Inside a robot's elbow, motor leads run past a 28 mm shaft that turns at up to 2,750 rpm. This part keeps them apart and doesn't turn.

Distances are along the shaft from the rear face of the bulkhead that carries it:
- The shaft's ball bearing, 37 mm outside and 7 mm wide, sits flush in a seat 9 mm deep.
- Beyond the seat the bulkhead's boss has a 34 mm bore, 17 mm long.
- Leads may touch anywhere from 35 to 115 mm.
- A shaft coupling, 56 mm across, begins at 204 mm and needs room for a hex key.
- The part goes in from the rear before the bearing, and must not work loose or touch the bearing's inner ring.
- Yearly need: 400.

A thin fixed tube round the shaft is enough, since the leads only lean on it. With a 32 mm bore it clears the 28 mm shaft by 2 mm all round. Outside it is 33.9 mm, which slips into the boss with 0.05 mm per side for adhesive over 17 mm of length. That leaves a wall of 0.95 mm.

At the rear a collar 2 mm thick and 36.8 mm across fills the rest of the bearing's seat. The shield can't slide forward past it, and the bearing's outer ring sits against it, so it stays put even if the bond fails. The tube ends 154 mm from the bulkhead's face, well past the last lead and 50 mm short of the coupling.

I turn it from drawn 6061-T6 tube, which leaves little to cut away but the outside.

CAD program (build123d, mm):

```python
"""Shaft shield. Its z runs forward along the shaft, and the bulkhead's rear face is z = -24."""

import math
from collections import namedtuple
from build123d import *

LEAD_IN = 0.5
PITCH = {3: 0.5, 4: 0.7, 5: 0.8, 6: 1, 8: 1.25, 10: 1.5, 12: 1.75, 16: 2, 18: 1, 25: 1.5}
TAP_DRILL = {3: 2.5, 4: 3.3, 5: 4.2, 6: 5, 8: 6.8, 10: 8.5, 12: 10.2, 16: 14, 18: 17, 25: 23.5}
WAY = {"+X": Vector(1, 0, 0), "-X": Vector(-1, 0, 0), "+Y": Vector(0, 1, 0), "-Y": Vector(0, -1, 0), "+Z": Vector(0, 0, 1), "-Z": Vector(0, 0, -1)}


def spot(side, level, u=0, v=0):
    return Vector({"X": (level, u, v), "Y": (u, level, v), "Z": (u, v, level)}[side[1]])


def seat(side, level, u=0, v=0, spin=0):
    """The place of a part whose z axis stands out of that face."""
    return Plane(spot(side, level, u, v), x_dir=spot(side, 0, 1, 0), z_dir=WAY[side]).location * Rot(0, 0, spin)


def bends_of(corners):
    """Each corner (u, v, radius) with the directions that enter and leave it, and its angle."""
    points = [Vector(c[0], c[1]) for c in corners]
    for k, corner in enumerate(corners):
        into, out = (points[k] - points[k - 1]).normalized(), (points[(k + 1) % len(points)] - points[k]).normalized()
        yield points[k], corner[2] if len(corner) > 2 else 0, into, out, math.atan2(into.cross(out).Z, into.dot(out))


def outline(corners, side="+Z", level=0):
    """The face inside a polygon with rounded corners."""
    def place(p):
        return spot(side, level, p.X, p.Y)

    turns = []
    for point, r, into, out, angle in bends_of(corners):
        cut_back = r * math.tan(abs(angle) / 2)
        crest = point + (out - into).normalized() * (r / math.cos(angle / 2) - r) if r else point
        turns.append((point - into * cut_back, crest, point + out * cut_back))
    edges = []
    for (start, crest, end), following in zip(turns, turns[1:] + turns[:1]):
        if (end - start).length > 1e-6:
            edges.append(Edge.make_three_point_arc(place(start), place(crest), place(end)))
        if (following[0] - end).length > 1e-5:
            edges.append(Edge.make_line(place(end), place(following[0])))
    return Face(Wire(edges))


def turned(profile, axis="Z", centre=(0, 0)):
    """A profile of (radius, level, corner radius) revolved about an axis of the piece."""
    solid = Solid.revolve(outline(profile, "+Y"), 360, Axis.Z)
    return solid.moved(seat("+" + axis, 0, *centre))


def stepped(start, *steps):
    """The (radius, level) line of a shaft or bore from its (diameter, end) steps."""
    line = []
    for d, end in steps:
        line += [(d / 2, start), (d / 2, end)]
        start = end
    return line


def sleeve(outside, inside=None, edge=0, sharp=()):
    """The closed profile between an outer and an inner line, with its square outer corners chamfered."""
    loop = outside + (inside or [(0, outside[0][1]), (0, outside[-1][1])])[::-1]
    profile = []
    for k, (point, _, into, out, angle) in enumerate(bends_of(loop)):
        size = min(edge, *(math.dist(loop[k][:2], loop[j % len(loop)][:2]) / 3 for j in (k - 1, k + 1)))
        if size > 0.05 and point.X and angle > 1.5 and loop[k] not in sharp:
            profile += [tuple(point - into * size)[:2], tuple(point + out * size)[:2]]
        else:
            profile.append(loop[k])
    return profile


def mouths(cut):
    """The place of each hole on its face."""
    return [cut.frame * seat(cut.side, cut.level, *point) for point in cut.at]


def drill_depth(cut):
    """How deep the drill's full diameter goes under a blind thread or reamed hole."""
    return cut.depth + (3 * PITCH[cut.d] if cut.kind == "tap" else 1.5 * (cut.kind == "ream"))


def removed(cut):
    if cut.kind in ("face", "pocket"):
        floor = outline(cut.at, cut.side, cut.level).translate(WAY[cut.side] * -cut.depth)
        return [Solid.extrude(floor, WAY[cut.side] * (cut.depth + cut.over))]
    r = cut.d / 2
    profile = [(0, cut.over), (r, cut.over), (r, -cut.depth), (0, -cut.depth)]
    if cut.kind == "seat":
        profile = [(0, 0), (r + LEAD_IN, 0), (r, -LEAD_IN), *profile[2:]]
    elif cut.kind == "lead-in":
        profile[1] = (r + LEAD_IN, 0)
    elif cut.kind == "mark":
        profile[3:] = [(r - 0.1, -cut.depth), (0, -cut.depth - (r - 0.1) * math.tan(math.radians(31)))]
    elif cut.kind == "drill" and not cut.more:
        profile[3] = (0, -cut.depth - r * math.tan(math.radians(20)))
    elif cut.kind in ("tap", "ream") and not cut.more:
        pilot = (TAP_DRILL[cut.d] if cut.kind == "tap" else cut.d - 0.2) / 2
        profile[3:] = [(pilot, -cut.depth), (pilot, -drill_depth(cut)), (0, -drill_depth(cut) - pilot * math.tan(math.radians(20)))]
    tool = turned(profile)
    return [tool.moved(place) for place in mouths(cut)]


def machine(cuts):
    """Takes the machined features out of the part that is being built."""
    if cuts:
        add([solid for cut in cuts for solid in removed(cut)], mode=Mode.SUBTRACT)


Bearing = namedtuple("Bearing", "bore d width")
BEARINGS = {"688": Bearing(8, 16, 5), "6702": Bearing(15, 21, 4), "6805": Bearing(25, 37, 7), "6810": Bearing(50, 65, 7), "6815": Bearing(75, 95, 10)}
BULKHEAD_X = -24
SHIELD_D = 34
SHIELD_BORE = 32
SHIELD_COLLAR = 2
SHIELD_END = 130
SHAFT_BEARING = BEARINGS["6805"]
SHIELD_X = BULKHEAD_X + SHAFT_BEARING.width + SHIELD_COLLAR
SHIELD_PROFILE = sleeve(stepped(SHIELD_X - SHIELD_COLLAR, (SHAFT_BEARING.d - 0.2, SHIELD_X), (SHIELD_D - 0.1, SHIELD_END)), stepped(SHIELD_X - SHIELD_COLLAR, (SHIELD_BORE, SHIELD_END)), 0.3)
profile = SHIELD_PROFILE
cuts = ()

with BuildPart() as part:
    revolve(outline(profile, "+Y"), Axis.Z)
    machine(cuts)

result = part.part
```
